- Holds and shields a forward-looking fisheye camera on top of a quadcopter's nose.
- Datum: on the plate's top face, below the line of sight, level with the front of the camera's board.
- Camera: line of sight 8 mm up; lens barrel 10.7 mm across and 18 mm long, with a domed glass 0.9 mm beyond it that must see all round. Two ear holes, 22.6 mm apart.
- Behind the 1 mm camera board is a lamp carrier with M2 threads. M2 × 8 screws from the front clamp all three together.
- Two M2 × 8 screws pass down through this part and 3 mm of plate into posts, 8.9 mm forward and 16.4 mm to each side. The plate ends 9.5 mm forward in the middle; on each side its rotor rings run on, to 15 mm forward at these screws and 44 mm at their tips.
- A lamp lies diagonally above on each side, 12 mm from the line of sight and up to 65 °C.
- Nose-first knocks are likely. 400 a year.

Lamps at 65 °C so close by call for ASA. I print it on its foot, with support under the snout and ears.

The foot is 2 mm thick, so the M2 × 8 screws still reach 3 mm into the posts. A pedestal rises from it into a barrel 15.6 mm across, well inside the 12 mm that the lamps leave. The bore is 11 mm, 0.3 mm over the lens, with a chamfer where the camera enters from behind.

Past the plate's edge the barrel tapers to 12.4 mm, to stay out of the wide view. It ends level with the lens barrel, so the dome looks out freely. The price is that the dome stands 0.9 mm proud. The rotor rings keep a flat wall off it, but a branch or a table's edge that passes above the plate would meet the glass first. The ears are 3.7 mm thick; with the 1 mm board, that leaves 3.3 mm of screw for the carrier. Fillets of 1.5 mm at the foot and 3 mm at the ears spread the load of a frontal blow.

The part in build123d (millimetres):

```python
"""Camera bracket. The brief's datum lies at (0, -54.5, 37); the camera looks along -y, and z is up."""

import math
from build123d import *

ROTOR_X, ROTOR_Y = 62.5, 47.5
SKID_H, GUARD_T, POST_L, PLATE_T = 6, 3, 25, 3
GUARD_TOP = SKID_H + GUARD_T
PLATE_Z = GUARD_TOP + POST_L
DECK = PLATE_Z + PLATE_T
SIDES = (-1, 1)
M2_PRINTED = 2.3
LEAD_IN = 0.3
RING_R = 48.8
SPOKE_ANGLE = 19
NOSE_Y = 64
BODY_POST = (ROTOR_X - RING_R * math.cos(math.radians(SPOKE_ANGLE)), ROTOR_Y + RING_R * math.sin(math.radians(SPOKE_ANGLE)))
NOSE_POSTS = [(s * BODY_POST[0], -BODY_POST[1]) for s in SIDES]
NAV_Z = 45
NAV_TIP = -72.5
NAV_L = 18
NAV_HOLES = 22.6
NAV_BOARD_Y = NAV_TIP + NAV_L
BARREL_D, SNOUT_D, SNOUT_BORE, EAR_R, EAR_T, FOOT_T, FOOT_R, FOOT_HALF = 15.6, 12.4, 11, 2.8, 3.7, 2, 3.2, 10
BLEND_R = 1.5
BASED = (Align.CENTER, Align.CENTER, Align.MIN)
HUNG = (Align.CENTER, Align.CENTER, Align.MAX)


def corners_of(sketch):
    """The vertices of a sketch at which the outline really turns."""
    turning = []
    for vertex in sketch.vertices():
        ways = [e.tangent_at(t) for e in sketch.edges() for t in (0, 1) if (e.position_at(t) - Vector(vertex)).length < 1e-5]
        if abs(ways[0].dot(ways[1])) < 0.995:
            turning.append(vertex)
    return turning


def lead_in(d):
    """The chamfer at the mouth of a bore that runs down from z = 0."""
    Cone(d / 2 - 0.1, d / 2 + LEAD_IN, LEAD_IN + 0.1, align=HUNG, mode=Mode.SUBTRACT)


rear = Plane.XZ.offset(-NAV_BOARD_Y)
with BuildPart() as bracket:
    with BuildSketch(Plane.XY.offset(DECK)) as foot:
        with Locations((0, (NAV_BOARD_Y - NOSE_Y) / 2)):
            Rectangle(2 * BODY_POST[0], NOSE_Y + NAV_BOARD_Y)
        with Locations(*NOSE_POSTS):
            Circle(FOOT_R)
        fillet([v for v in corners_of(foot) if v.Y < NAV_BOARD_Y - 1], 2)
        with Locations(*NOSE_POSTS):
            Circle(M2_PRINTED / 2, mode=Mode.SUBTRACT)
    extrude(amount=FOOT_T)
    with BuildSketch(rear) as pedestal:  # blended into the foot
        with Locations((0, NAV_Z)):
            Circle(BARREL_D / 2)
        Polygon((-FOOT_HALF, DECK), (FOOT_HALF, DECK), (FOOT_HALF, DECK + FOOT_T), (BARREL_D / 2 - 0.4, NAV_Z + 2), (0.4 - BARREL_D / 2, NAV_Z + 2), (-FOOT_HALF, DECK + FOOT_T), align=None)
        with Locations((0, DECK + FOOT_T / 2)):
            Rectangle(2 * (FOOT_HALF + BLEND_R), FOOT_T)
        fillet([v for v in corners_of(pedestal) if abs(abs(v.X) - FOOT_HALF) < 0.01], BLEND_R)
    extrude(amount=NOSE_Y + NAV_BOARD_Y)
    with BuildSketch(rear) as ears:  # blended into the barrel
        with Locations((0, NAV_Z)):
            SlotCenterToCenter(NAV_HOLES, 2 * EAR_R)
            Circle(BARREL_D / 2)
        fillet(corners_of(ears), 2 * BLEND_R)
    extrude(amount=EAR_T)
    with Locations(Plane(origin=(0, -NOSE_Y, NAV_Z), x_dir=(0, 0, -1), z_dir=(0, -1, 0))):
        Cone(BARREL_D / 2 - 0.2, SNOUT_D / 2, -NAV_TIP - NOSE_Y, align=BASED)
    with BuildSketch(rear):
        with Locations((0, NAV_Z)):
            Circle(SNOUT_BORE / 2)
            with GridLocations(NAV_HOLES, 0, 2, 1):
                Circle(M2_PRINTED / 2)
    extrude(amount=NAV_L, mode=Mode.SUBTRACT)
    with Locations(Plane(origin=(0, NAV_BOARD_Y, NAV_Z), z_dir=(0, 1, 0))):
        lead_in(SNOUT_BORE)

result = bracket.part
```
